Two rails are screwed down onto the aluminium suction boxes of a robot's gripper, and the screws need something to bite in. Each box has two T-slots along its top, 640 mm long and closed by end caps before the rails go on. From the top face down, a slot is 10 mm wide for 10.5 mm, then 17 mm wide to its floor at 20.5 mm.

M8 screws come from above at 148 and 188 mm on both sides of the slot's middle, and end 18.4 mm below the top face. Each is tightened to 18 kN. The robot shakes the joint with every stroke, and the fitter cannot see into the slot once the rail is on. The gripper may be opened several times in its life. Four slots per gripper, 400 grippers a year.

Loose slot nuts would slide out of line just when the rail hides them. One bar with all four threads cannot: at 639 mm it fills the slot from cap to cap with 0.5 mm to spare at each end, so every thread waits under its screw.

The bar is 16 mm wide in the 17 mm room, so it cannot turn, and bears 3 mm on each lip. It also spreads the pull along the lips between neighbouring screws. At 8 mm thick it lies from 10.5 to 18.5 mm when drawn up, and the screw fills nearly the whole thread. The 2 mm left below lets it slide in easily.

Threads in C45 stand 18 kN and repeated opening better than threads in the aluminium would. The bar is sawn from flat stock, drilled and tapped right through; it needs no milled face.

CAD program (build123d, mm):

```python
"""Nut bar, drawn about its own middle, which lies 14.5 mm below the box's top face when the bar is drawn up."""

import math
from collections import namedtuple
from build123d import *

STOCK = 3
DRILL_POINT = 140
PITCH = {3: 0.5, 4: 0.7, 5: 0.8, 6: 1, 8: 1.25, 10: 1.5, 12: 1.75, 16: 2, 20: 2.5, 24: 3}  # ISO 261
Screw = namedtuple("Screw", "m long")  # class 10.9, torqued, with threadlocker
GASKET = 1
ADAPTER_SCREW_AT = (-180, -140, 140, 180)
RAIL_SCREW = Screw(8, 80)
RAIL_SCREW_AT = (-516, -476, 476, 516)
NUT_BAR = (639, 16, 8)
BODY = (640, 240, 66)
CAP_THICK = 6
BODY_X = BODY[0] / 2 + GASKET + CAP_THICK + 1
CUT = Mode.SUBTRACT
ASIDE = Mode.PRIVATE
MIDDLE = ((0, 0),)
Facing = namedtuple("Facing", "name plane d high spots", defaults=(STOCK + 1, MIDDLE))
Bore = namedtuple("Bore", "name plane d depth lead spots", defaults=(0, MIDDLE))  # a fit has a lead-in, or None where no cutter reaches
Pocket = namedtuple("Pocket", "name plane long wide r depth")
Slotted = namedtuple("Slotted", "name plane long wide depth")
Reamed = namedtuple("Reamed", "name plane d depth spots chip_room point", defaults=(MIDDLE, 2, DRILL_POINT))
Tapped = namedtuple("Tapped", "name plane d depth spots pitch", defaults=(MIDDLE, None))


def top(x=0, y=0, z=0):
    return Plane((x, y, z), (1, 0, 0), (0, 0, 1))


def slab(plane, long, wide, start, end, r=0, spots=MIDDLE, mode=Mode.ADD, taper=0):
    with BuildSketch(plane.offset(start)) as sketch:
        with Locations(*spots):
            RectangleRounded(long, wide, r) if r else Rectangle(long, wide)
    return extrude(sketch.sketch, end - start, dir=plane.z_dir, taper=taper, mode=mode)


def turned(plane, profile, mode=Mode.ADD):
    """Revolves a half section of (radius, height) or (radius, height, corner radius) about the plane's normal."""
    with BuildSketch(Plane(plane.origin, plane.x_dir, -plane.y_dir)) as sketch:
        Polygon(*[p[:2] for p in profile], align=None)
        for r, z, corner in (p for p in profile if len(p) == 3):
            fillet(sketch.vertices().sort_by_distance((r, z, 0))[0], corner)
    return revolve(sketch.sketch, Axis(plane.origin, plane.z_dir), mode=mode)


def pitch_of(hole):
    return hole.pitch or PITCH[hole.d]


def pilot_of(hole):
    """Diameter and full depth of the drill that opens a hole."""
    if isinstance(hole, Tapped):
        return round(hole.d - pitch_of(hole) + 0.01, 1), hole.depth + 2 * pitch_of(hole)
    if isinstance(hole, Reamed):
        return round(hole.d, 1) - 0.25, hole.depth + hole.chip_room
    return hole.d, hole.depth


def half_section(cut):
    r = cut.d / 2
    if isinstance(cut, Facing):
        return [(0, 0), (r, 0), (r, cut.high), (0, cut.high)]
    if isinstance(cut, Bore):
        mouth = [(r, -cut.lead), (r + cut.lead, 0)] if cut.lead else [(r, 0)]
        return [(0, -cut.depth), (r, -cut.depth), *mouth, (0, 0)]
    drill, deep = pilot_of(cut)
    wall = dict.fromkeys([(drill / 2, -deep), (drill / 2, -cut.depth), (r, -cut.depth)])
    return [(0, -deep - drill / 2 / math.tan(math.radians(getattr(cut, "point", DRILL_POINT) / 2))), *wall, (r, 0), (0, 0)]


def machine(cuts):
    """Takes facings, bores, pockets, slots and holes out of the part that is being built."""
    for cut in cuts:
        if isinstance(cut, Pocket):
            slab(cut.plane, cut.long, cut.wide, -cut.depth, 0, cut.r, mode=CUT)
        elif isinstance(cut, Slotted):
            with BuildSketch(cut.plane) as slot:
                SlotOverall(cut.long, cut.wide)
            extrude(slot.sketch, -cut.depth, mode=CUT)
        else:
            tool = turned(Plane.XY, half_section(cut), ASIDE)
            with Locations(*[cut.plane.location * Pos(*spot) for spot in cut.spots]):
                add(tool, mode=CUT)


def port_holes(name, plane, stud, wall, spots=MIDDLE):
    """Holes that are tapped right through a wall."""
    pitch = getattr(stud, "pitch", None)
    return Tapped(name, plane, stud.m, wall + 2 * (pitch or PITCH[stud.m]), spots, pitch)


def nut_bar_cuts():
    return [port_holes("rail screws", top(z=NUT_BAR[2] / 2), RAIL_SCREW, NUT_BAR[2], [(x - BODY_X, 0) for x in ADAPTER_SCREW_AT + RAIL_SCREW_AT if x > 0])]


with BuildPart() as bar:
    Box(*NUT_BAR)
    machine(nut_bar_cuts())

result = bar.part
```
